- Keeps rain and mud out between a battery cabinet and its lid, on a machine that works outdoors.
- Datum: centre of the cabinet's mouth.
- Cabinet: the rim is the bare edge of 3 mm sheet, 620 x 250 mm over its outer faces.
- Lid: 2 mm sheet with folded flanges, 621.5 x 251.5 mm inside. Four screws through the flanges hold it with its underside 4 mm above the rim.
- The lid comes off for battery service, and this piece must come away with it so that the batteries can be lifted out freely.
- Welded and folded sheet is uneven by some tenths of a millimetre, and four screws can't press hard.
- One a year.

The gap is fixed at 4 mm by the lid's screws, so the seal has to fill it by its own spring and at low force, or the thin lid bows between the screws. That calls for foam and not solid rubber. A 6 mm sheet is squeezed by a third, which also takes up the unevenness of the rim.

It is a closed frame, cut in one piece by laser, so there are no joints at the corners for water to find. The outside is 620 x 250 mm, flush with the cabinet, and goes into the lid with 0.75 mm to spare all round.

The band is 10 mm wide. The rim needs only 3 mm of that, but the rest gives the glue enough area to hold the frame to the lid, and keeps the foam from tipping over the sheet's edge.

The part in CadQuery (millimetres):

```python
"""Battery gasket."""

import cadquery as cq

GASKET_T = 6
GASKET_W = 10
BATTERY_MOUTH = (250, 620)
l, w = BATTERY_MOUTH

opening = (
    cq.Workplane("XY")
    .rect(l - 2 * GASKET_W, w - 2 * GASKET_W)
    .extrude(GASKET_T)
    .edges("|Z")
    .fillet(3)
)

result = (
    cq.Workplane("XY")
    .rect(l, w)
    .extrude(GASKET_T)
    .edges("|Z")
    .fillet(3)
    .cut(opening)
)
```
